A servo turns an aircraft's hanging camera mount through this wheel, at a third of the servo's speed.
- Driving pinion: module 0.8, 24 teeth, 20° pressure angle, 7 mm wide, 38.4 mm from the wheel's axis. Its teeth are 0.04 mm thin, and its servo slides 0.5 mm each way to set the mesh.
- The wheel sits on a shaft flange 40 mm across, round a 23 mm collar that stands 8 mm above the flange. A fixed housing begins at the collar's top. The pinion reaches 4.5 mm above the flange.
- The flange has eight M3 holes on a 32 mm circle, 45° apart. Four are for this wheel; in the other four, screws from below may come through.
- Torque at stall: 2.4 N m.
- Play shows as a wandering picture, yet the mesh must not bind.
- Light, greased, no housing round the teeth. 30 a year.

Ratio and centre distance fix 72 teeth on a 57.6 mm pitch circle. At stall the teeth carry 2.4 / 0.0288 = 83 N. On the 4.5 mm that mesh that is 83 / (4.5 x 0.8 x 0.43), about 54 MPa at the root, which 7075 bears easily at a third of steel's weight. The blank is turned and the teeth are hobbed.

At 5 mm the wheel leaves 3 mm under the housing, enough for low screw heads. Its top 0.5 mm stands above the pinion.

Each tooth is 0.04 mm thin, like the pinion's. Together that is 0.08 mm of play, or 0.16° at the wheel, which lets the mesh run free without much wander.

The 23.1 mm bore centres the wheel on the collar to 0.05 mm. That adds or takes 2 x 0.05 x tan 20° = 0.036 mm of play as the wheel turns, so the mesh is set at its tightest place. All eight holes are drilled at 3.2 mm: four take its own screws and four give room to the tips from below.

The model, in build123d:

```python
"""Pan gear."""

import math
from build123d import *

M3_CLEAR = 3.2
PAN_PCD = 32
GEAR_BORE = 23.1
MODULE = 0.8
GEAR_TEETH = 72
GEAR_W = 5
BACKLASH = 0.04


def polar(r, angle, across=0):
    c, s = math.cos(math.radians(angle)), math.sin(math.radians(angle))
    return (r * c - across * s, r * s + across * c)


def involute_gear(teeth):
    """A spur gear's outline, with a tooth on +x."""
    pitch = MODULE * teeth / 2
    base, tip, root = pitch * math.cos(math.radians(20)), pitch + MODULE, pitch - 1.25 * MODULE
    inv = lambda r: math.tan(a := math.acos(min(base / r, 1))) - a
    half = lambda r: math.degrees((math.pi * MODULE / 2 - BACKLASH) / (2 * pitch) + inv(pitch) - inv(r))
    start, step = max(base, root), 360 / teeth
    with BuildSketch() as s:
        with BuildLine():
            for k in range(teeth):
                for side in (-1, 1):
                    at = lambda r: polar(r, k * step + side * half(r))
                    if start > root:
                        Line(at(root), at(start))
                    ThreePointArc(at(start), at(pitch), at(tip))
                Line(polar(tip, k * step - half(tip)), polar(tip, k * step + half(tip)))
                Line(polar(root, k * step + half(root)), polar(root, (k + 1) * step - half(root)))
        make_face()
    return s.sketch


PAN_HOLES = [polar(PAN_PCD / 2, 45 * k) for k in range(8)]

with BuildPart() as p:
    with BuildSketch():
        add(involute_gear(GEAR_TEETH))
        Circle(GEAR_BORE / 2, mode=Mode.SUBTRACT)
        with Locations(*PAN_HOLES):  # its own four screws, and room for the tips of the four from below
            Circle(M3_CLEAR / 2, mode=Mode.SUBTRACT)
    extrude(amount=GEAR_W)

result = p.part
```
